A small drawing robot needs two side rails, 80,000 a year, that carry its motors, axles and tail on an 8 mm stud grid. Measured from the wheel axle (x = 0) and the rail's underside, round holes for 4.75 mm axles and pins are needed 5.8 mm up at x = 0, 24, 48, 56, 80 and 96; the axles at 0 and 24 turn at 123 rpm. The axle at 24 and the pins at 48 and 96 have 5.9 mm collars that sink 0.7 mm into the rail's side; the pins' barbs catch 0.8 mm inside the far side. Studs 4.88 mm across and 1.7 mm high enter from below at x = 12, 20, 28, 36, 76, 84 and 100, and plates grip it from above, 9.6 mm up, from x = -4 to 60 and at x = 100. Neighbours leave 8.2 mm of width, and a crossbar begins at x = 104.1. A hard start lifts the tail end with 1.6 N per rail at x = 129, and students pull everything apart by hand.

All the holes fall on one 8 mm pitch, so the rail is a holed brick of 14 studs, 111.8 mm long and 7.8 mm wide, with 13 holes midway between its studs. It is moulded in ABS, which is stiff and springy enough to grip studs again and again. Two slides form the long sides and the holes.

- **Holes:** 4.95 mm, which leaves an axle 0.2 mm to turn in. Each end has a 6.2 mm seat, 0.8 mm deep, for a pin's collar or barb.
- **Grip:** 1.5 mm walls and 3.2 mm posts hold each stud 0.08 mm tight in the lowest 2 mm. Above that the core narrows, so that plastic surrounds each hole.
- **Strength:** behind the axle at x = 56 the start bends the rail with 1.6 × 73 = 117 N mm. Over the 7 mm between the material above and below a hole that is 17 N, about 2 MPa.

The studs have 3.0 mm bores.

CAD program (CadQuery, mm):

```python
"""Brick 1x14. The origin is the middle of its underside, 48 mm behind the wheel axle: the brief's x is 48 more than x here."""

import math
import cadquery as cq

PITCH = 8
BRICK = 9.6
PLAY = 0.1
UNIT = PITCH - 2 * PLAY
STUD_D, STUD_H, STUD_BORE, STUD_LEAD = 4.88, 1.7, 3.0, 0.2
GRIP, POCKET_H = 4.8, 2.0  # a stud is 0.08 tight between walls and posts; the mould must hold 0.02 there
WALL, THIN_WALL = (UNIT - GRIP) / 2, 1.2
POST_D = PITCH - GRIP
HOLE_D, HOLE_Z, SEAT_D, SEAT_H = 4.95, 5.8, 6.2, 0.8
DRAFT = 0.6
SLOPE = math.tan(math.radians(DRAFT))


def turned(points):
    """A body of revolution about z from (radius, z) corners."""
    return cq.Workplane("XZ").polyline(points).close().revolve(360, (0, 0, 0), (0, 1, 0))


def stud(hollow=False):
    r, bore = STUD_D / 2, STUD_BORE / 2 * hollow
    return turned([(bore, 0), (r, 0), (r, STUD_H - STUD_LEAD), (r - STUD_LEAD, STUD_H), (bore, STUD_H)])


def pin_hole(length=UNIT):
    """A Technic hole along z, with a seat for a collar or a barb at each end."""
    r, seat, end = HOLE_D / 2, SEAT_D / 2, length / 2
    half = [(r, end - SEAT_H), (seat, end - SEAT_H), (seat, end), (0, end)]
    return turned([(a, -b) for a, b in half[::-1]] + half)


def brick_body(length, width):
    """A block one brick high: its ends are drafted, its long sides come off the slides."""
    end = length / 2
    return (
        cq.Workplane("XZ")
        .polyline([(-end, 0), (end, 0), (end - BRICK * SLOPE, BRICK), (BRICK * SLOPE - end, BRICK)])
        .close()
        .extrude(width / 2, both=True)
    )


def core_out(left, right):
    """The room above one stud's grip; each side is a tube's shoulder (True) or an end wall."""
    roof, knee, half = BRICK - THIN_WALL, 4.4, GRIP / 2
    lean = (roof - POCKET_H) * SLOPE
    sides = [[(half, POCKET_H), (0.65, knee), (0.6, roof)] if tube else [(half, POCKET_H), (half - lean, roof)] for tube in (left, right)]
    across = (
        cq.Workplane("YZ")
        .polyline([(-half, POCKET_H), (half, POCKET_H), (half - lean, roof), (lean - half, roof)])
        .close()
        .extrude(PITCH, both=True)
    )
    return (
        cq.Workplane("XZ")
        .polyline([(-x, z) for x, z in sides[0][::-1]] + sides[1])
        .close()
        .extrude(half, both=True)
        .intersect(across)
    )


def placed(points, body):
    """A copy of the body at each point of a workplane, turned with that plane."""
    shape = body.val()
    return points.eachpoint(lambda loc: shape.moved(loc), useLocalCoordinates=True)


studs = 14

length = studs * PITCH - 2 * PLAY
end = (studs - 1) * PITCH / 2

pocket = (
    cq.Workplane("XY")
    .rect(length - 2 * WALL, GRIP)
    .rarray(PITCH, PITCH, studs - 1, 1)
    .circle(POST_D / 2)
    .extrude(POCKET_H)
)
cores = placed(cq.Workplane("XY").rarray(PITCH, PITCH, studs - 2, 1), core_out(True, True))
pin_holes = placed(cq.Workplane("XZ", origin=(0, 0, HOLE_Z)).rarray(PITCH, PITCH, studs - 1, 1), pin_hole())
top_studs = placed(cq.Workplane("XY", origin=(0, 0, BRICK)).rarray(PITCH, PITCH, studs, 1), stud(hollow=True))

result = (
    brick_body(length, UNIT)
    .cut(pocket)
    .cut(cores)
    .cut(core_out(False, True).translate((-end, 0, 0)))
    .cut(core_out(True, False).translate((end, 0, 0)))
    .cut(pin_holes)
    .union(top_studs)
)
```
